- Lower flange of one of the four arms that carry a hydro generator's thrust bearing out to the stator frame. 200 are needed a year.
- Heights count from the stator frame's top, radii from the shaft's axis.
- Inner end: meets the base ring's rim, radius 630, between heights 25 and 37.
- Outer end: the arm's top flange, 224 wide, comes down round the nose. Its inner face is at radius 1,103.
- Above: a web 15 thick stands along the middle, with its lower edge at 37.
- Below: a sole of 220 x 100, centred at radius 960, with its top at 25. Two M24 threads (radii 890 and 1,030) and a 20 dowel hole (960) run right through the sole. They are cut from below once the arm is complete.
- Load: the stator frame pushes up with 62.5 kN at radius 960. The arm is 380 deep, and the bracket may sag 1 mm.

The foot closes the arm's section from below and is pulled lengthwise. At the base ring the moment is 62.5·(0.960 − 0.630) = 20.6 kN m. If the flanges, 368 apart at their middles, take all of it, the pull is 56 kN, or 56,000/(224·12) = 21 MPa. Laser-cut S235 is enough, and the section serves stiffness.

The plate is 12 thick to lie flush with the base ring, and 224 wide to match the top flange. Its inner end is cut to the ring's radius, so the joint follows the whole rim.

Drill, tap and reamer need somewhere to end above the sole. Three pockets of 28, milled 9 deep from below, give them that room. The 3 left above matters: a 28 hole right through would cut away the plate under both faces of the 15 web, just where its welds run.

The long edges are broken by 0.5.

The part in OpenSCAD (millimetres):

```openscad
// Arm foot. The origin is the middle of its outer end, on the underside: radius 1,103, height 25.
// x points away from the shaft, z up.

$fn = 96;

SMALL_EDGE = 0.5;
WELD_GAP = 0.05;
ARM_R = 1115;
ARM_W = 224;
STRAP_T = 12;
SOLE_R = 960;
SOLE_PITCH = 140;
// pockets over the soles' holes, in which drill, tap and reamer end
RUN_OUT_D = 28;
RUN_OUT = 9;
BASE_R = 630;
BASE_T = 12;

eps = 0.01;

// cross-section of the foot, with its long edges chamfered
module section() {
    hull() {
        translate([-ARM_W / 2, SMALL_EDGE])
            square([ARM_W, BASE_T - 2 * SMALL_EDGE]);
        translate([-ARM_W / 2 + SMALL_EDGE, 0])
            square([ARM_W - 2 * SMALL_EDGE, BASE_T]);
    }
}

difference() {
    translate([STRAP_T - ARM_R, 0, 0])
        rotate([90, 0, 90])
            linear_extrude(ARM_R - STRAP_T)
                section();

    // round base
    translate([STRAP_T - ARM_R, 0, -1])
        cylinder(r = BASE_R + WELD_GAP, h = BASE_T + 2, $fn = 720);

    // run-out pockets, open at the underside
    for (i = [-1:1])
        translate([SOLE_R + STRAP_T - ARM_R + i * SOLE_PITCH / 2, 0, -eps])
            cylinder(d = RUN_OUT_D, h = RUN_OUT + eps);
}
```
